One of three jaws that close on drill shanks of 1.59 to 12.7 mm, this piece slides in a 9.9 mm bore slanted 15 degrees to the chuck's axis. With heights taken from the spindle seat, the bore's axis lies 0.25 mm from the chuck's at 75.7, where the tips stand when shut; the nose ends at 61.6. A nut between 25.6 and 33.4 drives it by a single-start right-hand thread on a 15 degree cone, 25.6 mm in bore at the front. The pitch is 2.4 mm along the slope, the grooves 0.95 deep and 0.4 wide at the root, the pushing flank square to the axis and the other at 45 degrees. When shut, pushing flanks cross the jaw's centre plane at 26.47, 28.79 and 31.11. The thrust is 2.1 kN along the jaw, plus up to 0.35 kN from the drill's feed. Ten turns back, the jaw must stop on the nut's front face. The shop needs 8,000 a year.

A jaw has to bite into shanks and slide under load without chipping, which asks for a hard skin on a tough core: 16MnCr5, case hardened. I start from ground 10 mm rod and finish it to 9.85, for 0.05 mm of play in the bore.

Two facets at 120 degrees let three jaws close against each other. The gripping land is cut parallel to the chuck's axis, not the rod's, so it stays parallel to the shank at every size. It is hollowed to a 6.35 mm bore, and a small vee splits it into two ridges that bite.

The back carries 12 teeth at 2.4 mm pitch, which keeps three in mesh at both the smallest and the largest shank. Their roots follow a 12.5 mm arc, tighter than the nut's smallest bore radius of 12.8, so the jaw clears the nut at its edges. A 0.15 mm radius eases each root. The shoulder ahead of the teeth is the opening stop.

CAD program (build123d, mm):

```python
"""Jaw one. Jaw n, along its own rod from the tail."""

from math import atan, cos, degrees, pi, radians, tan
from build123d import *

JAW_PLAY = 0.05
END_PLAY = 0.2  # nut in its groove
EDGE = 0.3
BODY_L = 61.6
GROOVE_Z = 25.5
GROOVE_W = 8
JAWS = 3
JAW_BORE = 9.9  # for jaws that are finished from ground 10 mm rod
JAW_D = JAW_BORE - JAW_PLAY
SLANT = 15
TAPER = tan(radians(SLANT))
TIP_Z = BODY_L + 14.1
TIP_OFFSET = 0.25  # from the chuck's axis to the rod's, at the tips
LAND = 0.3  # from the chuck's axis to the gripping land
BITE_D = 6.35  # the lands are ground to this bore in the assembled chuck, true to the mount within 0.1 of run-out
BITE_GROOVE = 0.12  # depth of the vee that parts each land into two ridges
FACETS = 360 / JAWS
NUT_Z1 = GROOVE_Z + GROOVE_W - END_PLAY / 2
NUT_BORE = 25.6  # at the small end
JAW_PITCH = 2.4  # along the rod
PITCH = JAW_PITCH * cos(radians(SLANT))
THREAD_DEPTH, THREAD_ROOT, ROOT_ROUND = 0.95, 0.4, 0.15  # on nut and jaws alike
ROOT_PLAY = 0.15
BACKLASH = THREAD_DEPTH + 2 * THREAD_ROOT + ROOT_PLAY - PITCH * (1 - TAPER)
TOOTH_ARC = 12.5  # root radius across the jaws' teeth, under the nut's smallest
TOOTH_H = THREAD_DEPTH + PITCH * TAPER  # from a root to the crest behind it
JAW_TEETH = 12
LEAD_ANGLE = degrees(atan(PITCH / (pi * (NUT_BORE + GROOVE_W * TAPER + THREAD_DEPTH))))
TURNS = 10  # of the sleeve, from shut to 13 open
SHOULDER_Z = NUT_Z1 + TURNS * PITCH + JAW_D / 2 * tan(radians(LEAD_ANGLE))  # all three shoulders stop on the nut
TAIL_Z = SHOULDER_Z - JAW_TEETH * PITCH - 2 * THREAD_ROOT  # the last gap runs out at the tail


def rod_r(z):
    """How far a jaw's axis lies from the chuck's at z."""
    return TIP_OFFSET + (TIP_Z - z) * TAPER


def nut_r(z):
    """Radius of the nut's conical bore at z."""
    return NUT_BORE / 2 + (NUT_Z1 - z) * TAPER


def on_rod(z):
    """The place at z on the first jaw's axis, looking along it to the tip."""
    return Location((rod_r(z), 0, z), (0, -SLANT, 0))


def jaw_seat(n):
    """Each jaw's tail and teeth lie a third of a pitch ahead of the last one's."""
    return on_rod(TAIL_Z + n * PITCH / JAWS)


def jaw_gaps(n):
    """Pitches from jaw n's shoulder to each of its gaps. The first tooth, whole, small or none, tells the jaws apart."""
    return [0] + [k + 1 - n / JAWS for k in range(JAW_TEETH)]


def first_gap(n):
    """Centre of the arc of the gap at jaw n's shoulder, square to the nut's helix, in the jaw's frame."""
    centre = (nut_r(SHOULDER_Z - BACKLASH / 2) - ROOT_PLAY - TOOTH_ARC, 0, SHOULDER_Z)
    return jaw_seat(n).inverse() * Location(centre, (LEAD_ANGLE, 0, 0))


n = 0

chuck = jaw_seat(n).inverse()
rod_l = (TIP_Z - TAIL_Z) / cos(radians(SLANT)) + JAW_D * TAPER
spread, far = tan(radians(FACETS / 2)), 2 * JAW_BORE
with BuildPart() as jaw:
    Cylinder(JAW_D / 2, rod_l, align=(Align.CENTER, Align.CENTER, Align.MIN))
    chamfer(jaw.edges().sort_by(Axis.Z)[0], EDGE)
    # Two facets, the hollow land with its two ridges, and the tip
    with BuildSketch(Plane(chuck * Pos(Z=TIP_Z))):
        Polygon((0, 0), (far, -far * spread), (far, far * spread), align=None)
        with Locations((LAND - BITE_D / 2, 0)):
            Circle(BITE_D / 2, mode=Mode.SUBTRACT)
        RegularPolygon(LAND + BITE_GROOVE, 4, mode=Mode.SUBTRACT)
    extrude(amount=-BODY_L, mode=Mode.INTERSECT)
    # Teeth on the back: one gap and the crest behind it, at each pitch
    with BuildPart(mode=Mode.PRIVATE) as gap:
        crest = TOOTH_ARC + TOOTH_H
        with BuildSketch(Plane.XZ.rotated((0, 0, -45))) as section:
            Polygon((TOOTH_ARC, 0), (TOOTH_ARC, -THREAD_ROOT), (crest, -THREAD_ROOT - TOOTH_H),
                    (crest, -PITCH - ROOT_ROUND), (far, -PITCH - ROOT_ROUND), (far, 0), align=None)
            fillet(section.vertices().sort_by_distance((TOOTH_ARC, 0))[0], ROOT_ROUND)
        revolve(axis=Axis.Z, revolution_arc=90)
    with Locations(*[Pos(Z=-k * JAW_PITCH) * first_gap(n) for k in jaw_gaps(n)]):
        add(gap.part, mode=Mode.SUBTRACT)

result = jaw.part
```
